Two of these hold a throat swab by its round plastic cap, 15 mm across and 22 mm long, on the end of a robot arm. Each stands on a sliding jaw of a small gripper, fixed by two M3 threads 7 mm deep and 8 mm apart, in a line 13.5 mm from the cap's axis when closed on it. The cap lies along that axis from 10 to 32 mm above the jaw's face. The jaws press with 30 N at most and open by 4 mm each, after which the cap must come out sideways. Technicians swap them by hand and wipe them with disinfectant, and we need 6,000 a year.

A flat face would touch the round cap along one line and let it tilt. So the finger has a groove of the cap's own 7.5 mm radius, running its full height. It is 2.5 mm deep. With the jaws open the two faces are 18 mm apart, and the 15 mm cap comes out sideways with 1.5 mm to spare on each side.

The body is a block of 15 × 16 mm, 30 mm high. It covers 20 mm of the cap and leaves 2 mm standing out.

The screws go in from the top through deep 6 mm counterbores and clamp an 11 mm floor, so an M3 × 16 gets 5 mm of thread. The counterbores leave only 1 mm of wall at the sides, which is enough for 30 N.

Groove, holes and outline can all be milled from bar in 6061 with straight cutters. A 3 mm bevel takes off the outer top edge, the corners are rounded, and black anodising stands up to wiping.

A cloth can't reach into the counterbores, though. Left open, they would be wells 16 mm deep above the screw heads, and would keep saliva from one swab to the next. So each has a silicone plug, 6.3 mm across to sit tight, with a 7 mm head 1 mm thick by which it is pulled out to reach the screw. Its stem is only 5 mm long, as one that filled the well would squeeze the air under it and be pushed out again. The plug is a separate piece, to be moulded in these sizes, 12,000 a year, and the model below is of the finger alone. Two are pressed into each finger once its screws are tight, before it is used.

The part in FreeCAD (millimetres):

```python
"""Finger. It stands on the jaw's face at z = 0; closed on the cap, it has the cap's axis at x = -12.5."""

import FreeCAD as App
import Part
from FreeCAD import Vector

CLEAR = {2: 2.4, 2.5: 2.9, 3: 3.4, 4: 4.5, 6: 6.6}
JAW_AT = 13.5
FINGER, FINGER_AT, FINGER_SCREWS, FINGER_FLOOR, FINGER_CORNER, FINGER_BEVEL = (15, 16, 30), 12.5, 8, 11, 2, 3
SWAB_CAP = 15


def finger_screws(z=0, x=0):
    return [Vector(x, way * FINGER_SCREWS / 2, z) for way in (-1, 1)]


finger = Part.makeBox(*FINGER, Vector(-FINGER[0] / 2, -FINGER[1] / 2, 0))
corners = [e for e in finger.Edges if abs(e.BoundBox.ZLength - FINGER[2]) < 0.01]
finger = finger.makeFillet(FINGER_CORNER, corners)
finger = finger.cut(Part.makeCylinder(SWAB_CAP / 2, FINGER[2], Vector(-FINGER_AT, 0, 0)))

bevel_x = FINGER[0] / 2 - FINGER_BEVEL
bevel = Part.Face(Part.makePolygon([
    Vector(bevel_x, -FINGER[1], FINGER[2]),
    Vector(bevel_x + 2 * FINGER_BEVEL, -FINGER[1], FINGER[2]),
    Vector(bevel_x + 2 * FINGER_BEVEL, -FINGER[1], FINGER[2] - 2 * FINGER_BEVEL),
    Vector(bevel_x, -FINGER[1], FINGER[2]),
])).extrude(Vector(0, 2 * FINGER[1], 0))
finger = finger.cut(bevel)

for at in finger_screws(FINGER[2], JAW_AT - FINGER_AT):
    down = Vector(0, 0, -1)
    finger = finger.cut(Part.makeCylinder(CLEAR[3] / 2, FINGER[2], at, down))
    finger = finger.cut(Part.makeCylinder(3, FINGER[2] - FINGER_FLOOR, at, down))  # each is closed by a silicone plug, a separate piece

result = finger
Part.show(result)
```
